- Carries 500 N of push or pull from a ball nut to the ball stud at the end of a strut.
- Datum: the nut's upper face, z outwards.
- Nut: Ø14, held in a piston with an internal M18 × 1 thread from z = -2 to 1.5, and below it a relief of Ø18.4 down to z = -3.5. This part must clamp the nut down.
- Ball screw: Ø8. Its end comes up to z = 28 when the strut is fully in.
- Guide bush: bore Ø12.02, lower face at z = 17.5 in mid stroke. The rod must stop against it after 13.5 mm.
- An O-ring wipes the sliding surface.
- Stud: shoulder at z = 40.5, M6 thread 11 mm long.
- The barrel round it all has a Ø22 bore.
- The screw should be greased again without opening the strut.
- Bare to room air outside the barrel.
- 120 a year.

Part of the rod is always in the open and slides through a seal, so I choose stainless 303, turned smooth to Ø11.97. That gives 0.05 mm of play in the bush.

The foot is Ø18 with the M18 × 1 thread. A skirt, bored to Ø14.02 and 2.7 mm deep, fits over the nut's ground outside, so the nut centres the rod. The floor of the skirt clamps the nut. Two flats, 16 mm across, take the spanner. The foot's top is at z = 4, exactly 13.5 mm below the bush, and serves as the upper stop.

A Ø8.5 bore runs up to z = 29 and leaves 1 mm beyond the screw's end when the strut is fully in. The wall there is 1.7 mm, and over 56 mm² the load of 500 N gives 9 MPa.

The M6 hole opens into this bore. With the stud out, grease goes straight down to the screw.

The part in CadQuery (millimetres):

```python
"""Rod, in mid stroke. z runs outwards along the strut from the centre of its lower ball, so the nut's upper face is at z = 148.5."""

import cadquery as cq

STRUT_L = 206
STROKE, OVERTRAVEL = 12.5, 1  # each way; the limit switches trip halfway through the overtravel
TRAVEL = STROKE + OVERTRAVEL
NECK_Z = 17
STUD_M = 6
ROD_D, ROD_PLAY = 12, 0.03
BEARING = (6, 17, 6)
BEARING_Z = 106.5
COLLAR_Z = BEARING_Z + 2 * BEARING[2]
LOCK_RECESS = 1
LOCK_ROOF = 3
LOCK_Z = (COLLAR_Z - LOCK_RECESS, COLLAR_Z + LOCK_ROOF)
NUT_D = 14
NUT_L = 12
PISTON_LIP = 1.5
PISTON_M = 18
PILOT_PLAY = 0.02
PISTON_Z = LOCK_Z[1] + TRAVEL
NUT_Z = PISTON_Z + PISTON_LIP
ROD_SKIRT, ROD_FOOT_T, ROD_AF, ROD_FLAT_H, ROD_BORE_D, ROD_BORE_Z = 2.7, 4, 16, 2.5, 8.5, 177.5
ROD_Z, ROD_FOOT_Z = (NUT_Z + NUT_L - ROD_SKIRT, STRUT_L - NECK_Z), NUT_Z + NUT_L + ROD_FOOT_T

(low, high), r, bore, foot = ROD_Z, (ROD_D - ROD_PLAY) / 2, ROD_BORE_D / 2, PISTON_M / 2
seat, floor, stud = (NUT_D + PILOT_PLAY) / 2, NUT_Z + NUT_L, STUD_M / 2

rod = (
    cq.Workplane("XZ")
    .polyline([
        (seat + 0.3, low), (foot - 0.7, low), (foot, low + 0.7), (foot, ROD_FOOT_Z - 0.7), (foot - 0.7, ROD_FOOT_Z), (r, ROD_FOOT_Z), (r, high - 0.8), (r - 0.4, high),
        (stud + 0.3, high), (stud, high - 0.3), (stud, ROD_BORE_Z), (bore, ROD_BORE_Z), (bore, floor), (seat, floor), (seat, low + 0.3),
    ])
    .close()
    .revolve(360, (0, 0, 0), (0, 1, 0))
)
flats = (
    cq.Workplane("XY", origin=(0, 0, ROD_FOOT_Z))
    .pushPoints([(0, s * (ROD_AF / 2 + 1)) for s in (-1, 1)])
    .rect(PISTON_M, 2)
    .extrude(-ROD_FLAT_H)
)

result = rod.cut(flats)
```
